The frame of a pipette's pump, 20,000 a year. Heights are from the plate that closes it below; x runs back and y sideways from the plunger's axis. The 7.2 mm plunger has a 10 mm flange with a 4 mm key toward +x. The flange's top moves from 34.9 down by 16.4. A sprung ring, 12.2 across, must stop with its top at 18.5. At x 10.5 a lead screw thrusts up at 53.3 through a 5.6 mm ring and ends in a 2.4 mm journal at 18.7 to 21.3. Its nut's 4 mm arm reaches the plunger and travels from 34.9 to 21.7. The motor stands at 55.5 on two M1.6 screws, y ±4.5; a switch with two 2 mm holes, 6.5 apart about x −1.5, lies at the same height at y −9.3. Through the plate come M2.5 screws at (6.3, ±6.6) and (−17, 0), and 2.2 mm ones at (−7, ±6.6). On the plate stand a 12.76 mm spigot, 1.5 high, about the axis, and an air socket, 3.7 mm across and 5 high, at x −11. Housing screws at y ±13.5, height 1, hold it against 60 N of thumb. Ribs in the housing steady its top at x −8.6 and 16.6; the rear pair, 3.2 apart, takes a tab. Damp may shift 18.5 against 53.3 by 0.04 at most.

The two faces that fix the stroke are 34.8 mm apart, so both belong to one piece. Glass-filled nylon could grow by 0.2% in damp air, or 0.07 mm; glass-filled PBT takes up little water. At 20,000 a year it is moulded, and the three M2.5 holes are tapped afterwards.

The bore starts at 12.9 mm for the sprung ring and steps in by 1 mm at 18.5, which forms the ring's stop. It ends in a 7.4 mm bearing, 2.5 mm long. A slot 4.2 mm wide guides the plunger's key and the nut's arm, and its lower edge stops the arm at 21.7.

A shelf about 2 mm thick carries the motor, with a boss beneath for the thrust. A lug with a 2.5 mm hole holds the screw's end. Two studs are staked over the switch.

Ears 2 mm thick and 4 mm high take the housing screws. Each bears 30 N at 3.9 mm: 117 / 5.3 = 22 N/mm².

The part in build123d (millimetres):

```python
"""Guide. The plate's top, height 0 in the brief, is at z 35.5."""

import math
from build123d import *

GAP = 0.1
LOW_SCREW_Y, LOW_SCREW_Z = 13.5, 36.5  # lower shell screws, through the guide's ears
PILOT = 1.75
PASS = 2.4
SIDES = (1, -1)
STROKE = 13.4
SET_TRAVEL = STROKE - 0.2
PLATE_Z = 33
PLATE_T = 2.5
FLANGE_T = 5.5
SEAT_Z = 54
STEM_D = 7.2
COLLAR_T = 3
SLOT = 4
COLLAR_Z = SEAT_Z + STROKE
STOP_Z, STOP_H = COLLAR_Z + COLLAR_T, 8
MOTOR_X, MOTOR_Z, MOTOR_HOLES, SHELF_T = 10.5, 91, 9, 2.2
HUB_D = 5.8
THRUST_Z, JOURNAL_D, JOURNAL_L = MOTOR_Z - SHELF_T, 2.4, 2.6  # the lead screw bears up on the shelf, and its end runs in a lug
SCREW_END = STOP_Z - SET_TRAVEL - 0.4 - JOURNAL_L
SHELF_X, SHELF_TAB = (-8.5, 16.5), 3  # the shelf's ends and its tab lie between ribs of the shells
SWITCH_AT, SWITCH_HOLES, SWITCH_T = (-1.5, -9.3, MOTOR_Z), 6.5, 5.8
PORT_X = -11
CYLINDER_SCREWS = [(6.3, 6.6), (6.3, -6.6), (-17, 0)]
PLATE_SCREWS = [(-7, 6.6), (-7, -6.6)]
FLANGE = [(-20, 2.5), (-8.5, 9.3), (0, 9.6), (7.5, 9.3), (9.2, 7)]
CUT, KEEP = Mode.SUBTRACT, Mode.INTERSECT


def turned(*profile):
    """A solid of revolution about z from (radius, z) corners."""
    return Solid.revolve(Face(Wire.make_polygon([(r, 0, z) for r, z in profile])), 360, Axis.Z)


def rod(d, start, end, draft=0.0):
    """A pin or hole between two points, which narrows by its draft."""
    way = Vector(end) - Vector(start)
    less = way.length * math.tan(math.radians(draft))
    place = Plane(start, z_dir=way)
    return Solid.make_cone(d / 2, d / 2 - less, way.length, place) if draft else Solid.make_cylinder(d / 2, way.length, place)


def block(x, y, z):
    """A box between limits."""
    return Solid.make_box(x[1] - x[0], y[1] - y[0], z[1] - z[0], Plane((x[0], y[0], z[0])))


def both_sides(half):
    """An outline from its +y half."""
    return [*half, *((p[0], -p[1], *p[2:]) for p in half[::-1] if p[1])]


staked = True

foot, rest, (front, back) = PLATE_Z + PLATE_T, STOP_Z - SET_TRAVEL, SHELF_X
shelf = [(front, 11.5), (0, 11.7), (5, 11.5), (back, 6.3), (back, SHELF_TAB / 2), (back + 2, SHELF_TAB / 2 - 0.2)]
with BuildPart() as guide:
    for outline, top, under in ((FLANGE, foot + FLANGE_T, False), (shelf, MOTOR_Z, True)):
        with BuildPart():  # flange and shelf, which thin away from the parting
            with BuildSketch(Plane.XY.offset(top)):
                Polygon(both_sides(outline)[::-1], align=None)
                if under:
                    split(bisect_by=Plane.XZ.offset(-6.3))
            extrude(amount=-FLANGE_T, dir=(0, 0, 1))
            with BuildSketch(Plane.XZ):
                level, way = (top, -1) if under else (foot, 1)
                thick = SHELF_T if under else FLANGE_T
                Polygon([(x, level + way * h) for x, h in ((-25, 0), (25, 0), (25, thick - 0.3), (0, thick), (-25, thick - 0.3))][::way], align=None)
            extrude(amount=20, both=True, mode=KEEP)
    add(turned((0, foot), (7.7, foot), (7.7, rest), (6.6, rest), (6.6, MOTOR_Z - 1), (0, MOTOR_Z - 1)))
    add(rod(HUB_D, (MOTOR_X, 0, THRUST_Z), (MOTOR_X, 0, MOTOR_Z)))  # seat for the thrust ring
    with BuildSketch(Plane.XY.offset(SCREW_END + JOURNAL_L - GAP)):  # lug for the lead screw's end
        Polygon(both_sides([(6, 3), (MOTOR_X + 1.3, 2.7), (MOTOR_X + 2.8, 1.2)])[::-1], align=None)
        with Locations((MOTOR_X, 0)):
            Circle((JOURNAL_D + GAP) / 2, mode=CUT)
    extrude(amount=-JOURNAL_L)
    with BuildSketch(Plane.YZ.offset(-1)):  # ears
        with Locations((0, LOW_SCREW_Z + 1)):
            RectangleRounded(2 * LOW_SCREW_Y + 5.4, 4, 1)
        with Locations(*[(s * LOW_SCREW_Y, LOW_SCREW_Z) for s in SIDES]):
            Circle(2.9)
            Circle(PASS / 2, mode=CUT)
    extrude(amount=2)
    add(turned((0, foot), (6.45, foot), (6.25, SEAT_Z), (5.25, SEAT_Z), (5.1, STOP_Z + 0.5), (4.5, STOP_Z + 1), (4.3, MOTOR_Z - 2.5),
               (STEM_D / 2 + 0.1, MOTOR_Z - 2.5), (STEM_D / 2 + 0.1, MOTOR_Z), (0, MOTOR_Z)), mode=CUT)
    slot = (-SLOT / 2 - 0.1, SLOT / 2 + 0.1)
    add([block((0, 8), slot, (rest, STOP_Z + STOP_H + 1)), block((0, 6.4), slot, (foot, rest))], mode=CUT)
    for d, places, z in ((2.5, CYLINDER_SCREWS, foot), (PILOT, PLATE_SCREWS, foot), (4, [(PORT_X, 0)], foot), (4.2, [(MOTOR_X, 0)], MOTOR_Z - 1),
                         (3.4, [(MOTOR_X, 0)], MOTOR_Z - FLANGE_T), (1.8, both_sides([(MOTOR_X, MOTOR_HOLES / 2)]), MOTOR_Z - FLANGE_T)):
        add([rod(d, (x, y, z), (x, y, z + FLANGE_T)) for x, y in places], mode=CUT)
    with Locations(*[Vector(SWITCH_AT) + (s * SWITCH_HOLES / 2, 0, 0) for s in SIDES]):  # studs, staked over the switch
        add(rod(1.95, (0, 0, 0), (0, 0, SWITCH_T + (0 if staked else 1.65)), 0.55))
        if staked:
            add(rod(3, (0, 0, SWITCH_T), (0, 0, SWITCH_T + 0.6)))

result = guide.part
```
